The cutter spindle of a mower stands upright in the deck, and this housing holds its bearings. Heights are from the deck rim's lower edge.

Deck top: z 120, with a hole of 76.5 and four M8 bolts from below on a 108 circle. Bearings: two sealed 6206 (62 outside, 16 wide), at z 73 to 89 and 137 to 153. The upper one locates the spindle; the lower one must be free to slide, with a wave washer above it that works at 2.8 high.

The spindle's pulley turns above: its rim starts at z 135, and inside it there is a hollow at least 60 in radius up to z 156. Below, a rotating cup with a bore of 89 comes up to z 83.5, to keep grass out.

The belts pull with 3 kN at z 159. Wet cuttings. 200 a year.

Both bearings must line up, so their seats belong in one turned piece. Hollow S235 bar saves most of the boring.

The body is 76 across: it drops into the deck's hole, leaves 7 of wall round the bearings, and runs 6.5 clear inside the rotating cup. A flange of 130, 8 thick, rests on the deck and is tapped M8 for the bolts from below. Its top at z 128 stays 7 under the pulley's rim.

The belts load the upper bearing with 3 kN × 78 / 64 = 3.7 kN. It also locates the spindle, so its seat is a press fit, 0.02 tight, against a shoulder. The lower seat is 0.02 loose and 2.8 deeper, for the wave washer. Between them the bore is 55, which forms both shoulders.

Outside it is zinc-plated; the seats are masked to hold their fits.

The part in FreeCAD (millimetres):

```python
"""Spindle housing."""

import math

import FreeCAD as App
import Part
from FreeCAD import Vector

LEAD = 0.5  # lead-in chamfer
PRESS = 0.02  # interference of the upper bearing's outer ring: seat N7
SLIP = 0.02  # play of the lower bearing's outer ring, which slides in its seat
SHOULDER_D = 40
B6206 = (30, 62, 16, 40)
DECK_H = 120
SPINDLE_BEARINGS = (73, 137)
QUILL_D, QUILL_FLANGE, QUILL_FLANGE_T, QUILL_PCD = 76, 130, 8, 108
WAVE_WASHER_HIGH = 2.8


def half_section(points):
    """The face to revolve about z, from (radius, z) points."""
    corners = [Vector(x, 0, z) for x, z in points]
    return Part.Face(Part.makePolygon(corners + corners[:1]))


def seat(bearing, mouth, shoulder=SHOULDER_D, fit=-PRESS, deeper=0):
    """(radius, z) points of a bearing's seat, from its mouth down to its shoulder."""
    r, floor = (bearing[1] + fit) / 2, mouth - bearing[2] - deeper
    return [(r + LEAD, mouth), (r, mouth - LEAD), (r, floor), (shoulder / 2, floor)]


UPPER_RACE = SPINDLE_BEARINGS[1] + B6206[2]

r, low, high, flange = QUILL_D / 2, SPINDLE_BEARINGS[0], UPPER_RACE, DECK_H + QUILL_FLANGE_T
outside = [(r - 1, low), (r, low + 1), (r, DECK_H), (QUILL_FLANGE / 2, DECK_H), (QUILL_FLANGE / 2, flange), (r + 3, flange), (r, flange + 3), (r, high - 1), (r - 1, high)]
lower = [(x, -z) for x, z in seat(B6206, -low, 55, SLIP, WAVE_WASHER_HIGH)[::-1]]
housing = half_section(outside + seat(B6206, high, 55) + lower).revolve(Vector(0, 0, 0), Vector(0, 0, 1), 360)
for angle in (45, 135, 225, 315):
    a = math.radians(angle)
    centre = Vector(QUILL_PCD / 2 * math.cos(a), QUILL_PCD / 2 * math.sin(a), 0)
    housing = housing.cut(Part.makeCylinder(8 / 2, high, centre))  # M8

result = housing
Part.show(result)
```
